- The lid presses six stacks of microplates, 256 x 256 mm together, onto a shaker's tray. An 18 mm foam pad, 272 x 304 mm with its corners cut away, is bonded under it.
- Datum: centre of the lid's underside, in mm.
- Four 9.5 mm posts pass through at (±123.5, ±144).
- Four latches at (±101, ±148.5) each pull down with about 162 N, through an 18 mm cup on top. A rubber bush with a 15.4 mm neck is buttoned in there and locates the lid.
- Slide blocks lie under the corners, from 86.5 to 138 in x and 135 to 165 in y, at least 2.5 below. Beyond x = ±119 they end at y = ±152, which leaves room for fingers under the lid's outer corners. Bars of 8 mm diameter join them at y = ±158.
- Knobs start at x = ±142.
- Users lift it level by two opposite corners.
- Motion: a 3.6 mm circle at up to 2,500 rpm, 123 m/s².
- Wiped with detergent and ethanol. 2,000 a year.

The latches pull at the corners while the foam pushes up in the middle, so the lid wants to bow. Thick plate would resist that, but at 123 m/s² each 100 g pulls with 12.3 N, high above the tray. I fold 2 mm aluminium sheet instead, which weighs about 0.54 kg. It still bows: 650 N spread evenly over the stacks would, by linear plate theory, sag the sheet between its flanges by nearly 6 mm in the middle. The foam gives way there and makes it less, but the latches draw the lid down by only 5.5 mm, so the grip on the middle stacks may be weak and must be tested.

Flanges 15 mm high hang from all four sides. Front and rear ones are 170 mm long and fit between the slide blocks with 1.5 mm at each end. They pass outside the bars with a gap of 1 mm. The side flanges, 260 mm long, stop 5 mm short of the blocks.

That leaves four flat corners over the blocks, which carry the latches and give fingers a hold. The width of 280 mm stays 2 mm inside the knobs.

The 15 mm latch holes grip the bushes. The post holes are 13 mm, 1.75 mm clear all round, so the bushes locate the lid and metal does not rattle on the posts.

CAD program (CadQuery, mm):

```python
"""Lid, drawn upside down: z = 0 is its top face, the underside is at z = 2 and the flanges rise from there."""

import math

import cadquery as cq

CORNERS = [(-1, -1), (1, -1), (1, 1), (-1, 1)]  # from the front left, anticlockwise
SHEET = 2
POST_X = 123.5
POST_Y = 144
LID_W = 280
LID_L = 330
LID_H = 15
LID_FLANGES = (170, 260)
LATCH_X = 101
LATCH_Y = 148.5
BUSH_D = 15
POSTS = [(POST_X * a, POST_Y * b) for a, b in CORNERS]
LATCHES = [(LATCH_X * a, LATCH_Y * b) for a, b in CORNERS]


def flange(length, height, t, corner=2):
    """A flange along x, bent up at an inner radius of t from the edge y = 0 of a sheet that lies on z = 0."""
    c = math.sqrt(0.5)
    return (
        cq.Workplane("YZ")
        .moveTo(0, 0)
        .threePointArc((2 * t * c, 2 * t * (1 - c)), (2 * t, 2 * t))
        .lineTo(2 * t, height)
        .lineTo(t, height)
        .lineTo(t, 2 * t)
        .threePointArc((t * c, t * (2 - c)), (0, t))
        .close()
        .extrude(length / 2, both=True)
        .edges("|Y")
        .edges(">Z")
        .fillet(corner)
    )


def rims(width, length, height, t, spans):
    """The four flanges of a pan of these outer sizes."""
    return [
        flange(span, height, t)
        .translate((0, size / 2 - 2 * t, 0))
        .rotate((0, 0, 0), (0, 0, 1), turn)
        for turn, size, span in zip((0, 90, 180, 270), (length, width) * 2, spans * 2)
    ]


w, l = LID_W - 4 * SHEET, LID_L - 4 * SHEET
x0, y0, x1, y1 = LID_FLANGES[0] / 2 + SHEET, LID_FLANGES[1] / 2 + SHEET, LID_W / 2, LID_L / 2 - SHEET

# an ear over each block
ears = (
    cq.Workplane("XY")
    .polyline([(x0, y0), (x1, y0), (x1, y1 - 4), (x1 - 4, y1), (x0, y1)])
    .close()
    .extrude(SHEET)
    .edges("|Z")
    .edges(cq.selectors.BoxSelector((x1 - 5, y1 - 5, -1), (x1 + 1, y1 + 1, SHEET + 1)))
    .fillet(2)
    .edges("|Z and ((>X and <Y) or (<X and >Y))")
    .fillet(1)
    .mirror("YZ", union=True)
    .mirror("XZ", union=True)
)

lid = cq.Workplane("XY").rect(w, l).extrude(SHEET).union(ears)
for places, d in ((POSTS, 13), (LATCHES, BUSH_D)):
    lid = lid.cut(cq.Workplane("XY").pushPoints(places).circle(d / 2).extrude(SHEET))
for rim in rims(LID_W, LID_L, LID_H, SHEET, LID_FLANGES):
    lid = lid.union(rim)

result = lid
```
